Four hundred of these a year tie bumper rails to a robot's welded aluminium frame, two at each end. Heights run from the top face of the 3.04 mm floor: at the front the rail's two M5 screws, 22 mm apart, lie 10 mm above it, and the lug stands on the floor, flush with its edge; at the rear they lie 10 mm below it, and the lug backs onto a tube whose face runs from 3 to 33 mm below. There the floor reaches 9.53 mm past the tube, and has a notch 44.4 mm wide for the lug. The rail's web is 3 mm thick. When the robot pushes an obstacle with one end of its bumper, a lug takes 690 N of thrust or 210 N of pull, outdoors in all weather.

Front and rear need the same two threads at the same distance from the floor's top, once above and once below. One plate can do both if it is turned over, so I make a single lug: 44 × 25 mm, with its thread line 10 mm from one long edge and 15 mm from the other. At the rear the longer side reaches down and overlaps the tube by 22 mm, for its weld.

It is 5052-H32, which welds to the frame, laser-cut from 9.53 mm plate. The thickness is for the threads: an M5 × 12 screw through the 3 mm web finds 9 mm of thread, 1.8 diameters, in soft metal.

The lug itself is easily strong enough. At the front, 690 N acts 10 mm above the weld, and 6.9 N m on a section of 44 × 9.53 mm gives 10 MPa. The floor behind it is the weak place: the same moment on 44 × 3.04 mm gives 102 MPa, and 5052 softened by a weld may yield at 65 MPa. So before the frame is made, each front lug needs a rib behind it, of 3.04 mm sheet and 15 mm high, welded to lug and floor and running 106 mm back to the tube under the floor. Rib and floor together then see 26 MPa. The holes are drilled and tapped in a jig, at ±11 mm, so that any lug fits any rail.

The part in CadQuery (millimetres):

```python
"""Bumper lug, lying on its back. The origin is midway between the threads; +y points up at the front of the robot and down at the rear."""

import cadquery as cq

SIDES = (1, -1)  # toward +x, toward -x
LUG_L = 44
LUG_H = 25
LUG_T = 9.53
LUG_HOLE_Z = 10
LUG_PITCH = 22

LUG_HOLES = [(s * LUG_PITCH / 2, 0) for s in SIDES]

result = (
    cq.Workplane("XY")
    .center(0, LUG_H / 2 - LUG_HOLE_Z)
    .rect(LUG_L, LUG_H)
    .extrude(LUG_T)
    .cut(cq.Workplane("XY").pushPoints(LUG_HOLES).circle(5 / 2).extrude(LUG_T))
)
```
